This cover closes the opening through which fitters reach the elbow bearing and the cable harness of a robot's upper arm.

- Datum: elbow axis on the arm's flat seat; x away from the shoulder, z toward the arm's back, in mm.
- Opening: egg-shaped, 173 × 126, from x = -109 to 64, with its narrow end toward the shoulder. The seat round it is about 6 wide.
- M4 threads, 9 deep, in bosses that stand into the opening, at (60, -13), (2, -60), (-65, -37), (-105, 14), (-45, 54) and (28, 53).
- Everything inside stays at least 6 below the seat.
- Grinding dust and coolant splash must stay out; the outside should shed grit and not catch on anything.
- No load but knocks.
- Quantity: 300 a year.

Nothing inside reaches the seat, so the cover can be a low dome: 183 × 136 mm and 14 mm high at its crown. It is sand cast in A356, which gives the crowned, grit-shedding surface without milling it.

The wall over the crown is 4 mm. Round the edge a solid rim about 12 mm wide reaches across the arm's narrow seat and takes the screws. The two at the narrow end get bosses as well, which thicken the metal round their counterbores.

Each screw has 5 mm of metal under its head. An M4 × 12 therefore enters the arm by 7 mm, and its head is sunk in an 8 mm counterbore where it cannot snag.

The rim is faced in one set-up and sunk 0.7 mm for a foam gasket, with pads left round the screws to set the squeeze. The screws alone locate the cover, which is enough for a part that aligns nothing.

CAD program (build123d, mm):

```python
"""Oval cover, drawn from the shoulder axis: the brief's datum lies at (455, -111, 0), and the outside looks to -y."""

import math
from collections import namedtuple
from functools import cache
from build123d import *
from build123d.topology.shape_core import SkipClean

ARM_LENGTH = 455
CENTRE = (0, 0)
STOCK = 2  # on the faces and bores of castings
DRAFT = math.tan(math.radians(1.5))
COVER_WALL = 4
COVER_STOCK = 1.5  # on the rims of covers
GASKET = 0.7
PAD = {3: 5, 4: 6.2, 5: 8.5}  # round each screw a cover bears on its link, metal on metal
LEAD_IN = 0.5
PITCH = {3: 0.5, 4: 0.7, 5: 0.8, 6: 1, 8: 1.25, 10: 1.5, 12: 1, 16: 2}
CLEARANCE = {3: 3.4, 4: 4.5, 5: 5.5, 6: 6.6, 10: 11}
COUNTERBORE = {3: 6.5, 4: 8, 5: 9.5, 6: 12}
COVER_BOSS = {3: 10, 4: 11}  # round the counterbores, inside the covers of upper arm and forearm
DRILL_POINT = 140
WAYS = {"+X": Vector(1, 0, 0), "-X": Vector(-1, 0, 0), "+Y": Vector(0, 1, 0), "-Y": Vector(0, -1, 0), "+Z": Vector(0, 0, 1), "-Z": Vector(0, 0, -1)}


def sign(side):
    return 1 if side[0] == "+" else -1


def opposite(side):
    return ("-" if side[0] == "+" else "+") + side[1]


def spot(side, level, at):
    """The point at that level along the side's axis; at gives the other two coordinates in the order x, y, z."""
    u, v = at
    return Vector(*{"X": (level, u, v), "Y": (u, level, v), "Z": (u, v, level)}[side[1]])


def seat(side, level, at=CENTRE):
    """A plane there that looks toward the side."""
    return Plane(spot(side, level, at), x_dir=(0, 1, 0) if side[1] == "X" else (1, 0, 0), z_dir=WAYS[side])


def polar(radius, angle, about=CENTRE):
    return (about[0] + radius * math.cos(math.radians(angle)), about[1] + radius * math.sin(math.radians(angle)))


def rod(side, start, end, d, at=CENTRE, d_end=None):
    """A cylinder or cone along the side's axis, d across at start."""
    plane, length = seat(("+" if end > start else "-") + side[1], start, at), abs(end - start)
    return Solid.make_cylinder(d / 2, length, plane) if d_end in (None, d) else Solid.make_cone(d / 2, d_end / 2, length, plane)


def block(x0, x1, y0, y1, z0, z1):
    return Solid.make_box(abs(x1 - x0), abs(y1 - y0), abs(z1 - z0), Plane((min(x0, x1), min(y0, y1), min(z0, z1))))


def polygon(side, level, points, radius=0):
    wire = Wire.make_polygon([spot(side, level, p) for p in points])
    return Face(wire).fillet_2d(radius, wire.vertices()).outer_wire() if radius else wire


def frame(side, level, box, radius=0, grow=0):
    """The rounded rectangle u0, u1, v0, v1."""
    u0, u1, v0, v1 = box
    return polygon(side, level, [(u0 - grow, v0 - grow), (u1 + grow, v0 - grow), (u1 + grow, v1 + grow), (u0 - grow, v1 + grow)], radius and radius + grow)


def prism(wire, side, length):
    return Solid.extrude(Face(wire), WAYS["+" + side[1]] * length)


def slab(side, start, end, box, radius=0, taper=0):
    """A rounded block from start to end, smaller by taper a side at the end."""
    if taper and radius:
        return Solid.make_loft([frame(side, start, box, radius), frame(side, end, box, radius, -taper)], ruled=True)
    if taper:
        u0, u1, v0, v1 = box
        low, high = ([spot(side, level, p) for p in ((u0 + t, v0 + t), (u1 - t, v0 + t), (u1 - t, v1 - t), (u0 + t, v1 - t))] for level, t in ((start, 0), (end, taper)))
        return Solid(Shell([Face(Wire.make_polygon(points)) for points in (low, high, *((low[k - 1], low[k], high[k], high[k - 1]) for k in range(4)))]))
    return prism(frame(side, start, box, radius), side, end - start)


def spun(profile, side="+Z", at=CENTRE, radius=0):
    """The profile (radius, level) turned about the side's axis; radius rounds its corners."""
    wire = Wire.make_polygon([spot(side, level, (at[0] + r, at[1])) for r, level in profile])
    face = Face(wire)
    if radius:
        face = face.fillet_2d(radius, [v for v in face.vertices() if any(r > 0 and (Vector(v) - spot(side, level, (at[0] + r, at[1]))).length < 1e-6 for r, level in profile)])
    return Solid.revolve(face, 360, Axis(spot(side, 0, at), WAYS["+" + side[1]]))


def inset(points, by):
    """A closed outline, drawn in by so much all round."""
    turn = math.copysign(1, sum(a[0] * b[1] - b[0] * a[1] for a, b in zip(points, points[1:] + points[:1])))
    out = []
    for before, p, after in zip(points[-1:] + points, points, points[1:] + points[:1]):
        way = ((Vector(p) - Vector(before)).normalized() + (Vector(after) - Vector(p)).normalized()).normalized()
        out.append((p[0] - turn * by * way.Y, p[1] + turn * by * way.X))
    return out


def flowing(outlines, side="+Y"):
    """A smooth body through closed outlines, each (level, points)."""
    first, knots = outlines[0][1], [0]
    for a, b in zip(first, first[1:] + first[:1]):
        knots.append(knots[-1] + math.dist(a, b))
    return Solid.make_loft([Wire([Edge.make_spline([spot(side, level, p) for p in points], periodic=True, parameters=knots)]) for level, points in outlines])


def flank(outline, levels, wall=0):
    """The side outline carried across the link, drawn in at each (y, inset)."""
    return flowing([(y, inset(outline, by + wall)) for y, by in levels])


def crown(rows, wall=0, lean=0.0, reach=100):
    """The crowned sides of a link along x: rows of (x, near half width, far half width, radius of the crown); lean is their draft from z = 0."""
    wires = []
    for x, near, far, radius in rows:
        sag, edges = lean * reach + reach**2 / (2 * radius), []
        for s, half in ((-1, near - wall), (1, far - wall)):
            if lean:
                edges += [Edge.make_bezier((x, s * half, 0), (x, s * (half - lean * reach / 2), z / 2), (x, s * (half - sag), z)) for z in (-reach, reach)]
            else:
                edges.append(Edge.make_bezier((x, s * (half - sag), -reach), (x, s * (half + sag), 0), (x, s * (half - sag), reach)))
        wires.append(Wire([*edges, *(Edge.make_line((x, wall + sag - near, z), (x, far - wall - sag, z)) for z in (-reach, reach))]))
    return Solid.make_loft(wires)


def whole(shape):
    """The one solid that a boolean leaves, without its crumbs."""
    solids = [s for part in (shape if isinstance(shape, list) else [shape]) for s in part.solids()]
    return max(solids, key=lambda s: s.volume) if len(solids) > 1 else solids[0]


def common(first, *others):
    with SkipClean():
        for other in others:
            first = whole(first.intersect(other))
    return first


def joined(first, *others):
    with SkipClean():
        return whole(first.fuse(*others))


def less(first, *others):
    with SkipClean():
        return whole(first.cut(*others))


def lugs(side, rim, top, points, middle, d):
    """Drafted screw bosses that grow from the rim to the top and run out into the wall, away from middle(point)."""
    out = []
    for p in points:
        m = middle(p)
        angle = math.degrees(math.atan2(p[1] - m[1], p[0] - m[0]))
        wires = []
        for level, r in ((rim, d / 2), (top, d / 2 + DRAFT * abs(top - rim))):
            a, tip, b = (spot(side, level, polar(r, angle + turn, p)) for turn in (90, 180, 270))
            far = spot(side, 0, polar(30, angle))
            wires.append(Wire([Edge.make_three_point_arc(a, tip, b), Edge.make_line(b, b + far), Edge.make_line(b + far, a + far), Edge.make_line(a + far, a)]))
        out.append(Solid.make_loft(wires, ruled=True))
    return out


def softened(first, second, radius):
    """What two smooth bodies share, with the creases between them rounded."""
    body = common(first, second)
    on = lambda edge, solid: any(all(face.distance_to(edge @ t) < 0.01 for t in (0.3, 0.7)) for face in solid.faces() if face.geom_type != GeomType.PLANE)
    return body.fillet(radius, [e for e in body.edges() if on(e, first) and on(e, second)])


Cut = namedtuple("Cut", "kind side top floor where size note", defaults=(None,))


def facing(side, top, floor, box, radius=0):
    return Cut("pocket", side, top, floor, box, radius)


def recess(side, top, floor, outline, islands=()):
    """What lies inside a closed wire at the floor's level, but outside the islands."""
    return Cut("recess", side, top, floor, Face(outline, list(islands)), None)


def gasket_bed(side, level, box, m, screws):
    """Sinks the faced rim of a cover, except for a pad round each screw."""
    floor = level - sign(side) * GASKET
    return recess(side, level + sign(side), floor, frame(side, floor, box), (Wire.make_circle(PAD[m] / 2, seat(side, floor, p)) for p in screws))


def groove_ends(cut):
    radius, start, end, about = cut.where
    return [polar(radius, angle, about) for angle in (start, end)]


def groove_outline(cut):
    (radius, start, end, about), half = cut.where, cut.size / 2
    wall = lambda r, a, b: [polar(r, angle, about) for angle in (a, (a + b) / 2, b)]
    tip = lambda a, turn: [polar(half, a + turn + k, polar(radius, a, about)) for k in (0, 90, 180)]
    return Wire([Edge.make_three_point_arc(*(spot(cut.side, cut.floor, p) for p in arc))
        for arc in (wall(radius + half, start, end), tip(end, 0), wall(radius - half, end, start), tip(start, 180))])


def holes(side, top, floor, d, points):
    return Cut("drill", side, top, floor, points, d)


def counterbores(side, top, floor, d, points):
    return Cut("counterbore", side, top, floor, points, d)


def drill_size(cut):
    """Diameter of the drill that opens a hole, and how far it goes past the hole's floor."""
    return {"tap": lambda: (cut.size - PITCH[cut.size], 2.5 * PITCH[cut.size]), "ream": lambda: (cut.size - 0.2, 1)}.get(cut.kind, lambda: (cut.size, 0))()


def drill_point(d):
    return d / 2 / math.tan(math.radians(DRILL_POINT / 2))


def removed(cut):
    """The solids that a cut takes away."""
    kind, side, top, floor, where, size, mouth = cut
    up = sign(side)
    if kind == "pocket":
        return [slab(side, top, floor, where, size)]
    if kind == "recess":
        return [Solid.extrude(where, WAYS["+" + side[1]] * (top - floor))]
    if kind == "groove":
        return [joined(prism(groove_outline(cut), side, top - floor), *(rod(side, top, floor, cut.note, p) for p in groove_ends(cut)))]
    if kind == "notch":
        a, b = (spot(side, floor, p) for p in where)
        along, across = (b - a).normalized() * size / 2, (b - a).normalized().cross(WAYS[side]) * size / 2
        ends = [Edge.make_three_point_arc(p + across, p + along * s, p - across) for p, s in ((a, -1), (b, 1))]
        return [prism(Wire([*ends, *(Edge.make_line(a + across * s, b + across * s) for s in (1, -1))]), side, top - floor)]
    if kind in ("bore", "back bore", "line bore", "lead-in"):
        r = size / 2
        wall = [(r, top)] if mouth is None else [(r, mouth - up * LEAD_IN), (r + LEAD_IN + 0.2, mouth + up * 0.2), (r + LEAD_IN + 0.2, top)]
        return [spun([(0, floor), (r, floor), *wall, (0, top)], side, where)]
    if kind in ("rim", "ring groove"):
        return [spun([(mouth / 2, floor), (size / 2, floor), (size / 2, top), (mouth / 2, top)], side, where)]
    if kind == "counterbore":
        return [rod(side, top, floor, size, p) for p in where]
    d, past = drill_size(cut)
    end = floor - up * past
    step = [(d / 2, floor), (size / 2, floor)] if past else []
    return [spun([(0, end - up * drill_point(d)), (d / 2, end), *step, (size / 2, top + up * 0.3), (0, top + up * 0.3)], side, p) for p in where]


def machine(cuts):
    """Takes the cuts off the part that is being built."""
    with SkipClean():
        for cut in cuts:
            add(removed(cut), mode=Mode.SUBTRACT, clean=False)


def finished(blank, cuts):
    with BuildPart() as part:
        add(blank, clean=False)
        machine(cuts)
    return part.part


def cover_cuts(side, rim, box, m, seats):
    """For a cover that looks toward the side and lies on its link at the level rim; seats: level under the heads, and the screws there."""
    up, back = sign(side), opposite(side)
    cuts = [facing(back, rim - up * (STOCK + 1), rim, box), gasket_bed(back, rim, box, m, [p for points in seats.values() for p in points])]
    for level, points in seats.items():
        cuts += [counterbores(side, level + up * 27, level, COUNTERBORE[m], points), holes(back, rim, level + up, CLEARANCE[m], points)]
    return cuts


OVAL = [(524, 0), (515, -34), (490, -60), (452, -68), (405, -55), (367, -31), (345, -4), (341, 20), (354, 42), (380, 55), (425, 65), (462, 68), (491, 58), (515, 34)]
OVAL_SEAT = -111
OVAL_CROWN = [(330, 119, 99, 420), (440, 125, 99, 420), (540, 119, 99, 420)]
OVAL_SCREWS = [(515, -13), (457, -60), (390, -37), (350, 14), (410, 54), (483, 53)]
OVAL_CUTS = cover_cuts("-Y", OVAL_SEAT, (310, 555, -100, 100), 4, {OVAL_SEAT - 5: OVAL_SCREWS})


def oval_middle(p):
    return (min(max(p[0], 390), ARM_LENGTH), 14 if p[0] < 400 else 0)


@cache
def oval_cover_form():
    rim, levels = OVAL_SEAT + COVER_STOCK, [(OVAL_SEAT + 3, -0.3), (-118, 0.8), (-128, 3)]
    outside = common(softened(flank(OVAL, levels), crown(OVAL_CROWN), 2.5), block(300, 600, -150, rim, -99, 99))
    inside = common(flank(OVAL, [(rim + 1, 12), (-128, 17)]), crown(OVAL_CROWN, COVER_WALL))
    return outside, less(inside, *lugs("+Y", rim + 2, -128, OVAL_SCREWS[2:4], oval_middle, COVER_BOSS[4]))  # at the narrow end


@cache
def make_oval_cover():
    return finished(less(*oval_cover_form()), OVAL_CUTS)


result = make_oval_cover()
```
